- What the hand holds on a rack power plug; it also guards the cord where it bends.
- Datum is the plug's front face. A hard shroud, 32.8 x 24.8 mm, ends at 22 mm. Behind it lie a skirt of 26 x 20 mm to 31.5 mm, then a rigid core that narrows to 15 x 12.5 mm (40 to 44.5 mm) and swells to 18 x 17 mm (45 to 50 mm). From 51 mm only the PVC jacket remains, 10.5 mm in diameter. The core also fills a window in each side of the skirt, 27.2 mm from the face; on one of them the stub of its trimmed gate, 2.2 mm wide, stands about 0.5 mm proud.
- Skirt and core are plastics to which little will bond.
- The cord may be pulled straight back with 137 N, and is bent sideways at its exit.
- Fingers must find it by feel and pull it out with up to 60 N.
- Room: 37 x 28 mm, and 100 mm from the face.
- Needs a place for ratings, top and bottom.
- Air at 70 °C; 100,000 a year.

Soft PVC is the natural choice, because it fuses to a PVC jacket. I mould it over the finished inside, parted at mid-height, with sides that lean in by 1 degree.

The fused length runs from 51 to 69.5 mm. Less the guard's slots it covers about 520 mm², so 137 N shears it at 0.26 MPa. The PVC also closes into the core's narrow part and pulls on its flange, so it needs no bond there.

The shoulder is 31.8 x 24 mm, just inside the shroud's outline, with a marking panel 20 x 4.5 mm sunk 0.5 mm on each side. Behind it a waist 16 mm high takes finger and thumb, with two low ribs across it, and a flange 23.5 mm high gives them something to pull on.

The guard tapers to 14.5 mm, a 2 mm wall on the jacket. Four rows of 1.4 mm slots, in alternate quarters, let it bend along its length.

The part in CadQuery (millimetres):

```python
"""Plug overmould."""

from math import radians, tan
import cadquery as cq

DRAFT, SOFT_DRAFT = 0.5, 1  # degrees, on the hard mouldings and on the overmoulds
PLAY = 0.2
CORD_D = 10.5  # sold as +-0.5
SHROUD_L = 22
SKIRT_END = 31.5
SKIRT_H = 20
GRIP_R, GUARD_TAPER, GUARD_EDGE = 4, 2.5, 0.8
RIB_W, RIB_DEPTH, RIB_TAPER, PANEL_TAPER = 1.2, 2.5, 15, 5
SHOULDER_EDGE = [(-2, 0), (-0.7, 1), (0, 3.5), (0.4, 13)]  # its eased, drafted back: y from the back, and how much smaller
GUARD_SLOT, LAST_SLOT, SLOT_PITCH, SLOT_LAP = 1.4, 3.3, 3.8, 0.5
PLUG = dict(
    front=SHROUD_L, back=34.5, shoulder=(31.8, 24, 4.5), panel=(25, 20, 4.5, 0.5), ribs=[(38.5, 14, 8.6), (42, 14, 9.3)],
    grip=[(33.5, 25, 19), (36.5, 23, 16.5), (39.5, 22, 16), (42.5, 22, 18), (45.5, 22.5, 22), (48, 22.5, 23.5),
          (50.5, 21.5, 22), (52, 18, 17.5), (52.8, 11, 11)],
    guard_d=14.5, guard_end=69.5, slots=4, hand=-1, straight=118,
    inner=[(SKIRT_END, 25, 19.5), (32.5, 25, 19.5), (36, 18.5, 13.5), (40, 15, 12.5), (44.5, 15, 12.5), (45, 18, 17),
           (50, 18, 17), (51, 8.5, 8.5)],
    # Skirt: y of its root and rim. Window: y
    skirt=(SHROUD_L, SKIRT_END), skirt_w=26, skirt_r=3, window=27.2,
    jacket=44)
GATE_W, GATE_STUB = 2.2, 0.45
PLUG_INNER_GATE = (PLUG["skirt_w"] / 2, PLUG["window"], 0)


def across(y):
    """The plane across an end at y; its normal points to the face."""
    return cq.Plane.named("XZ", (0, y, 0))


def both_sides(shape):
    """The shape and its copy half a turn round the cord's axis."""
    return shape.union(shape.rotate((0, 0, 0), (0, 1, 0), 180))


def skirt(end):
    root, rim = end["skirt"]
    outline = cq.Sketch().rect(SKIRT_H, end["skirt_w"]).vertices().fillet(end["skirt_r"])
    return cq.Workplane("ZX", origin=(0, root, 0)).placeSketch(outline).extrude(rim - root, taper=DRAFT)


def make_jacket(end):
    plane = cq.Plane(origin=(0, end["jacket"], 0), xDir=(0, 0, -1), normal=(0, -1, 0))
    return cq.Workplane(plane).circle(CORD_D / 2).extrude(end["jacket"] - end["straight"])


def soft_section(y, width, height, radius):
    """A rounded rectangle whose sides lean in from the parting at mid-height."""
    top = width / 2 - height / 2 * tan(radians(SOFT_DRAFT))
    outline = cq.Wire.makePolygon(
        [cq.Vector(*point) for point in [
            (width / 2, 0), (top, height / 2), (-top, height / 2),
            (-width / 2, 0), (-top, -height / 2), (top, -height / 2)]],
        close=True)
    corners = [v for v in outline.Vertices() if abs(v.Y) > height / 4]
    return outline.fillet2D(radius, corners).moved(across(y).location)


def loft(sections, ruled=False):
    return cq.Workplane(obj=cq.Solid.makeLoft(sections, ruled))


def overmould_outside(end):
    width, height, radius = end["shoulder"]

    # Shoulder
    steps = [(end["front"], 0), *((end["back"] + step, less) for step, less in SHOULDER_EDGE)]
    body = loft([soft_section(y, width - less, height - less, radius - less / 8) for y, less in steps], ruled=True)

    # Waist and finger flange
    rows = cq.Edge.makeSpline([cq.Vector(w / 2, y, h / 2) for y, w, h in end["grip"]])
    body = body.union(loft([soft_section(row.y, 2 * row.x, 2 * row.z, GRIP_R)
                            for row in rows.positions([k / 20 for k in range(21)])]))

    # Grip ribs and marking panels
    spread = 2 * RIB_DEPTH * tan(radians(RIB_TAPER))
    for y, length, top in end["ribs"]:
        rib = (
            cq.Workplane("XY", origin=(0, y, top - RIB_DEPTH))
            .slot2D(length + spread, RIB_W + spread)
            .extrude(RIB_DEPTH, taper=RIB_TAPER)
        )
        body = body.union(both_sides(rib))
    y, panel_w, panel_l, depth = end["panel"]
    panel = cq.Workplane("XY", origin=(0, y, -height / 2)).rect(panel_w, panel_l).extrude(depth, taper=PANEL_TAPER)
    body = body.cut(both_sides(panel))

    # Cord guard, with slots in alternate quarters
    root, tip, r = end["grip"][-3][0], end["guard_end"], end["guard_d"] / 2
    guard = (
        cq.Workplane("XY")
        .polyline([(0, root), (r + (tip - root) * tan(radians(GUARD_TAPER)), root), (r, tip - GUARD_EDGE),
                   (r - GUARD_EDGE, tip), (0, tip + r * tan(radians(GUARD_TAPER)))])
        .close()
        .revolve(360, (0, 0, 0), (0, 1, 0))
    )
    slot_depth = r + 1
    spread = 2 * slot_depth * tan(radians(SOFT_DRAFT))
    slots = (
        cq.Workplane("XY", origin=(0, 0, -SLOT_LAP - slot_depth))
        .pushPoints([(-end["hand"] * (-1) ** row * (r - SLOT_LAP), tip - LAST_SLOT - SLOT_PITCH * row)
                     for row in range(end["slots"])])
        .rect(2 * r + spread, GUARD_SLOT + spread)
        .extrude(slot_depth, taper=SOFT_DRAFT)
    )
    return body.union(guard).cut(both_sides(slots))


def inner_outside(end):
    return loft([soft_section(y, width, height, GRIP_R) for y, width, height in end["inner"]], ruled=True)


def gate_stub(at):
    return cq.Workplane("XY").box(2 * GATE_STUB, GATE_W + PLAY, GATE_W + PLAY).translate(at)


def potting(end):
    return skirt(end).union(inner_outside(end))


def plug_insert():
    """What the overmould closes round in the plug's second mould."""
    return potting(PLUG).union(make_jacket(PLUG)).union(gate_stub(PLUG_INNER_GATE))


outside = overmould_outside(PLUG)
insert = plug_insert()

result = outside.cut(insert)
```
